- Seals the lid of a motor room in a robot's forearm against coolant, to IP67.
- Datum: front end of the seat, on its centreline; u runs to the rear, v across.
- The seat is flat. Its side lands run from about v = 50 to 58 mm on both sides. A rear land closes it from u = 270 to 285.
- At the front, u = 0, there is no land. Another piece closes the room there, with liquid sealant.
- M4 screws pass at u = 44, 110, 172 and 234, each at v = ±53.5.
- The lid is machined for a closed gap of 0.4 mm.
- The lid comes off for service, with the arm in any position.
- 3,000 a year.

The gap is 0.4 mm, so a 0.5 mm sheet is squeezed by a fifth. NBR stands up to coolant and oil. At this volume a steel-rule die cuts the outline and all eight holes in one stroke.

The gasket is a single U, open at the front. Separate strips would need joints at the rear corners, which are places to leak. The front ends start 0.2 mm behind the seat's end and meet the sealant there.

Each leg runs from v = 48.4 to 58.5. Up to u = 255 it covers the whole land, with a small overhang on both sides for cutting and placing errors. Behind that, the outer edge draws in with the lid's, to v = 55.5 at u = 285. The rear band is 14 mm wide. It has no screws, so it relies on the lid's stiffness.

The holes are 3.5 mm, and an M4 thread measures 3.84 to 3.98 mm. So the rubber grips the screws by at least 0.34 mm, and hangs on them while the lid is fitted upside down. Holes of 4 mm would leave up to 0.16 mm of play, and the rubber could slip off.

About 3.3 mm of rubber remains on each side of a hole. Toward the room, only 1.25 mm of it is squeezed, from the land's edge at v = 50 to the edge of the lid's 4.5 mm hole at v = 51.25. That strip is too thin to stand alone against coolant that creeps down a screw, and the land's edge is as cast, so it can be half a millimetre out. So a bonded seal washer for M4 goes under each screw's head, and stops the coolant there. It is 1 mm thick and fits the lid's 9 mm wide screw pockets. The M4 x 12 screws still have 7 mm of thread in the forearm.

CAD program (FreeCAD, mm):

```python
"""Forearm gasket, placed as it lies in the forearm, with the origin at the wrist's centre.

The brief's datum is at (-76, 158, 0). u runs along +Y, slanted 6 degrees toward +X; v runs along +Z. The rubber lies on the -X side of the seat.
"""

import math
import FreeCAD as App
import Part
from FreeCAD import Vector

GASKET = 0.5


def both_v(half):
    """Corners on one side of the u axis, and their mirror images."""
    return [*half, *((c[0], -c[1], *c[2:]) for c in reversed(half))]


def outline(corners):
    """A face with corners (u, v) or (u, v, radius)."""
    points = [Vector(c[0], c[1], 0) for c in corners]
    arcs = []
    for k, corner in enumerate(corners):
        tip = points[k]
        if len(corner) < 3:
            arcs.append((tip,))
            continue
        radius = corner[2]
        into = (tip - points[k - 1]).normalize()
        onto = (points[(k + 1) % len(points)] - tip).normalize()
        half = into.getAngle(onto) / 2
        run = radius * math.tan(half)
        middle = tip + (onto - into).normalize() * (radius * (1 / math.cos(half) - 1))
        arcs.append((tip - into * run, middle, tip + onto * run))
    edges = []
    for arc, after in zip(arcs, arcs[1:] + arcs[:1]):
        if len(arc) == 3:
            edges.append(Part.Arc(*arc).toShape())
        edges.append(Part.LineSegment(arc[-1], after[0]).toShape())
    return Part.Face(Part.Wire(edges))


FOREARM_END = 158
SPLIT_SLANT, SPLIT_AT = 6, -76  # the cover's seat, from the forearm's front end
SPLIT = App.Placement(
    Vector(SPLIT_AT, FOREARM_END, 0),
    App.Rotation(Vector(0, 0, 1), -SPLIT_SLANT)
    * App.Rotation(Vector(0, 1, 0), Vector(0, 0, 1), Vector(1, 0, 0), "ZXY"),
)
FOREARM_COVER_SCREWS = [(u, v) for u in (44, 110, 172, 234) for v in (-53.5, 53.5)]  # M4, each with a bonded seal washer under its head

gasket = outline(
    both_v([(271, 48.4, 2), (0.2, 48.4), (0.2, 58.5), (255, 58.5, 60), (285, 55.5, 1)])
).extrude(Vector(0, 0, -GASKET))

# tight on the threads, so that the rubber hangs on the screws
holes = [Part.makeCylinder(3.5 / 2, GASKET, Vector(u, v, -GASKET)) for u, v in FOREARM_COVER_SCREWS]
gasket = gasket.cut(holes)

result = gasket.transformed(SPLIT.toMatrix())
Part.show(result)
```
